- Leads fractions from a valve down into open tubes that stand below it.
- Heights are taken from the valve's underside, downwards.
- Port: M6, flat-bottomed, 7 mm deep, with a 2 mm passage; the joint must seal on the port's floor.
- The valve stands on a 1.5 mm plate, which has a 6.6 mm hole under the port.
- Tube rims, 16 and 18 mm across, pass 68 mm below.
- Liquids: water, methanol, acetonitrile, running out to open air.
- Fitted by hand from below; 200 a year.

Everything here is round, and solvents run through it, so I turn it from 316 in one piece, with a 2 mm bore to match the valve's passage.

The end face has to seat on the port's floor. If the shoulder met the plate first, the joint would leak. So the threaded end is 9 long: 7 for the port and 1.5 for the plate leave the shoulder 0.5 clear. A relief of 4.6 diameter above the shoulder lets the thread run out, and still has 1.3 mm of wall round the bore.

Below, the body is 8 mm thick for the fingers and 29 long. Its last 6 mm taper to 5 mm at the tip, which leaves a drop less face to hang on. The tip ends 31 below the valve, 37 above the rims, so it clears every tube; the liquid falls the rest.

The model, in build123d:

```python
"""Nozzle. Its end seals on the floor of the diverter valve's M6 flat-bottom port; its shoulder, at z = 0, stays clear of the bracket."""

from build123d import *

UP = (0, 0, 1)
CUT = Mode.SUBTRACT
DRILL_POINT = 0.3  # height of a 118 degree point over its diameter
LEAD_IN = 0.5
NOZZLE_D = 8
NOZZLE_L = 29
NOZZLE_THREAD = 9
NOZZLE_RELIEF = 1.5
NOZZLE_BORE = 2


def at(point, way=UP, across=None):
    """A place whose z points along way."""
    return Location(Plane(origin=point, z_dir=way, x_dir=across))


def holes(points, way, d, depth, lead=0, point=False):
    """Holes into a face that looks along way, with a lead-in chamfer and the drill's point if asked."""
    rim = [(0, 0), *([(d / 2 + lead, 0), (d / 2, -lead)] if lead else [(d / 2, 0)]), (d / 2, -depth), (0, -depth - DRILL_POINT * d * point)]
    drill = Solid.revolve(Face(Wire.make_polygon([(r, 0, z) for r, z in rim])), 360, Axis.Z)
    with Locations(*[at(p, way) for p in points]):
        add(drill, mode=CUT)


def turned(profile):
    """A solid of revolution about z from (radius, z) corners."""
    with BuildSketch(Plane.XZ) as section:
        Polygon(*profile, align=None)
    revolve(section.sketch, Axis.Z)


r = NOZZLE_D / 2
with BuildPart() as nozzle:
    turned([(0, -NOZZLE_L), (r - 1.5, -NOZZLE_L), (r, 6 - NOZZLE_L), (r, 0), (2.3, 0), (2.3, NOZZLE_RELIEF), (3, NOZZLE_RELIEF), (3, NOZZLE_THREAD - LEAD_IN), (3 - LEAD_IN, NOZZLE_THREAD), (0, NOZZLE_THREAD)])
    holes([(0, 0, NOZZLE_THREAD)], UP, NOZZLE_BORE, NOZZLE_L + NOZZLE_THREAD)

result = nozzle.part
```
